An FPV camera hangs between two upright plates in the nose of a quadcopter. Design the plate; both sides use the same one. Positions are y along the craft, nose negative, and height above the floor plate.

The camera is 19 mm wide and high, with an M2 thread in each side at y = -77.5, height 14.8. That screw is pivot and clamp, and the owner sets the tilt by hand. The lens barrel reaches 12 mm ahead of the pivot, and its domed glass 12.7 mm.

The floor plate has a slot 12.0 mm long, 2.6 mm wide and 2.5 mm deep, centred at y = -70, relieved at its ends. A top plate closes the bay 25 mm above the floor. Standoffs leave 3.5 mm between themselves and the camera's side. Crashes come from the front and side. 40,000 a year.

There is 3.5 mm beside the camera, so the plate is 2.5 mm thick and leaves 1 mm to the standoff. Phenolic laminate is light, and routing gives the whole outline in one setting.

No screw holds the plate to the craft. A tab 12.08 mm long presses into the 12 mm slot and ends 0.2 mm short of the floor's underside. The upper edge stands at 25.05 mm, so the top plate pinches it by 0.05 mm. Small round notches beside the tab let its shoulders sit flat, since a cutter cannot leave a sharp inside corner.

The front edge runs forward to a blunt point near the height of the pivot, about level with the lens. It takes knocks from the side, though not a hit straight on: rounded off, the point ends 12.35 mm ahead of the pivot, 0.35 mm short of the glass when the camera looks level, and the rim of the 14 mm barrel swings out to 13.6 mm as it tilts up. So the outline's corner at y = -90.3 must move to -92.3, which brings the point to 14.0 mm, ahead of the lens at every tilt. Whether the points then show at the edges of the picture is still to be tried with the camera. One 2.2 mm hole takes the camera's screw, and a window behind it saves weight.

CAD program (CadQuery, mm):

```python
"""Camera plate. Drawn flat: x is the craft's y, y its height."""

import math
import cadquery as cq

PLATE_T = 2.5
BAY = 25
M2_CLEAR = 2.2
CAMERA_Y, CAMERA_H = -77.5, 14.8
TAB_Y, TAB_L, TAB_H, RELIEF = -70, 12, 2.3, 2.2
TAB_PRESS, NIP = 0.08, 0.05  # a tab is pressed into the length of its slot, and the top plate pinches the upper edge
CHEEK = [(-58, 0, 0.5), (-62, BAY + NIP, 1), (-79.5, BAY + NIP, 1), (-86.5, 21.5, 9), (-90.3, 13.8, 1.5), (-81.7, 8.5, 2), (-81.7, 5, 4), (-84.6, 0, 0.4)]
CHEEK_WINDOW = [(-75, 3.5), (-63, 3.5), (-65.5, 19), (-70, 17)]


def rounded(corners, radius=0):
    """A closed outline from corners (x, y) or (x, y, radius)."""
    points, arcs = [cq.Vector(c[0], c[1]) for c in corners], []
    for k, corner in enumerate(corners):
        r = corner[2] if len(corner) > 2 else radius
        p, a, b = points[k], (points[k - 1] - points[k]).normalized(), (points[(k + 1) % len(points)] - points[k]).normalized()
        half = a.getAngle(b) / 2
        back = r / math.tan(half)
        arcs.append((p + a * back, p + (a + b).normalized() * (r / math.sin(half) - r), p + b * back) if back > 1e-6 else (p, None, p))
    last = arcs[0][2]
    outline = cq.Workplane("XY").moveTo(last.x, last.y)
    for start, middle, end in arcs[1:] + arcs[:1]:
        if (start - last).Length > 1e-6:
            outline = outline.lineTo(start.x, start.y)
        if middle is not None:
            outline = outline.threePointArc((middle.x, middle.y), (end.x, end.y))
        last = end
    return outline.close()


a, b, r = TAB_Y - (TAB_L + TAB_PRESS) / 2, TAB_Y + (TAB_L + TAB_PRESS) / 2, RELIEF / 2
tab = [(a - RELIEF, 0), (a - RELIEF, r + 0.2, r), (a, r + 0.2, r), (a, -TAB_H, 0.4), (b, -TAB_H, 0.4), (b, r + 0.2, r), (b + RELIEF, r + 0.2, r), (b + RELIEF, 0)]
plate = (
    rounded(CHEEK + tab)
    .extrude(PLATE_T)
    .cut(rounded(CHEEK_WINDOW, 1.5).extrude(PLATE_T))
    .faces(">Z")
    .workplane(origin=(CAMERA_Y, CAMERA_H, PLATE_T))
    .hole(M2_CLEAR)
)

result = plate
```
